Design the handle that tightens a swivel's clamp screw by hand. The screw's round head is 62 mm across and has radial holes: 9.1 mm wide for the first 10 mm from the rim, ending in the drill's 118° cone, then M6 down to 19.5 mm. The handle swings in a slot 10 mm high that reaches out to 75 mm from the screw's axis; beyond that there is free room to 250 mm. The screw needs 30 N m, and a hand may pull with 200 N, even at the very end. It is moved to another hole now and then as the clamp wears. 400 a year, in a shop with oil mist.

30 N m at 200 N asks for a hand 150 mm from the axis. A rod of 161 mm, seated 10 deep in the head, ends at 182 mm, which leaves the hand room round that point.

The slot and the hole settle the diameter at 9 mm. Pulled at its end, the rod bends at the hole's mouth with 200 N x 151 mm = 30 N m; over a section modulus of 71.6 mm³ that is 420 MPa. Mild steel would stay bent, so I take 42CrMo4 bright bar, turned, then hardened and tempered.

The M6 stud, 8 long, keeps the rod in. The full 9 mm diameter sits in the counterbore with 0.1 mm of play and takes most of the bending. A relief of 4.6 mm at the stud's root lets the shoulder come home, with its edge on the drill's cone. The outer end has a 1 mm chamfer for the hand.

CAD program (OpenSCAD, mm):

```openscad
// Lock lever, along z. Its shoulder is at z = 0, 21 mm from the screw's axis, and the stud points to -z.

$fn = 96;

LEVER_D = 9;
LEVER_L = 161;
LEVER_M = 6;
LEVER_STUD = 8;

LEVER_PROFILE = [
    [0, -LEVER_STUD],
    [LEVER_M / 2 - 0.6, -LEVER_STUD],
    [LEVER_M / 2, 0.6 - LEVER_STUD],
    [LEVER_M / 2, 0],
    [LEVER_D / 2, 0],
    [LEVER_D / 2, LEVER_L - 1],
    [LEVER_D / 2 - 1, LEVER_L],
    [0, LEVER_L]
];
LEVER_RELIEF = [4.6, -2, 2];  // the thread's run-out: diameter, foot and width

// Section (radius, z) of a groove down to diameter d.
module groove(d, z, width) {
    translate([d / 2, z])
        square([5, width]);
}

rotate_extrude()
    difference() {
        polygon(LEVER_PROFILE);
        groove(LEVER_RELIEF[0], LEVER_RELIEF[1], LEVER_RELIEF[2]);
    }
```
